Four silicone hoses, 3.2 mm outside, must end exactly above four test tubes, and this part holds them there. Measured from the axis of a 10 mm post, the outlets belong at 32, 51, 70 and 89 mm, all pointing straight down. A clamp on the post has a 6.1 mm bore along the same line, which ends at 29.5 mm, with the tip of a locking screw pressing at 21.5 mm. The part slides in that bore and should come to rest just short of the post. It has to take an accidental 30 N up or down at its free end without staying bent, and it lives in drips of buffer and solvent. Make 300 a year.

The clamp's bore asks for a 6 mm round bar. Four 3.0 mm cross holes at the outlet positions pinch the 3.2 mm hoses, so each stays at the height where it is set, with no extra clip.

Those holes decide the material. At the one nearest the clamp only 1.5 mm of steel is left on each side. The free end is at 94.5 mm, so 30 N acts on a 62.5 mm lever: 1,875 N mm on 6.2 mm³, or 300 MPa. Ordinary 303 stainless can yield at about 240. Hardened 420 is several times stronger, but falls short on the drips: it stands water and most solvents, while buffer with salt in it pits the steel, first in the holes, where the hoses keep it wet and no cloth reaches.

So I choose 17-4 PH, drilled as supplied and then aged at 550 °C, in vacuum so that no scale forms in the holes. That yields at about 1,000 MPa, over three times the 300 needed, and resists salt nearly as well as 304. Grinding afterwards restores a straight, smooth 6 mm for sliding.

The bar starts at 5.5 mm, 0.5 mm from the post, with a small chamfer to enter the bore. The free end is a half ball, so it does not catch hands or hoses.

The model, in CadQuery:

```python
"""Arm, drawn along z from the post's axis at z = 0; in use it lies level, with x upright."""

import cadquery as cq

LEAD_IN = 0.5
RING_R = (61, 80, 99, 118)
POST_R = 150
HOSE_GRIP_D = 3  # the arm pinches each hose, so its tip stays where it is set
ARM_D = 6  # 17-4 PH stainless, aged at 550 °C after drilling
ARM_ENDS = (5.5, 94.5)  # from the post's axis

tip = cq.Workplane("XY", origin=(0, 0, ARM_ENDS[1] - ARM_D / 2)).sphere(ARM_D / 2, angle1=0)
hose_holes = (
    cq.Workplane("YZ")
    .pushPoints([(0, POST_R - radius) for radius in RING_R])
    .circle(HOSE_GRIP_D / 2)
    .extrude(ARM_D, both=True)
)

arm = (
    cq.Workplane("XY", origin=(0, 0, ARM_ENDS[0]))
    .circle(ARM_D / 2)
    .extrude(ARM_ENDS[1] - ARM_ENDS[0] - ARM_D / 2)
    .faces("<Z")
    .edges()
    .chamfer(LEAD_IN)
    .union(tip)
    .cut(hose_holes)
)

result = arm
```
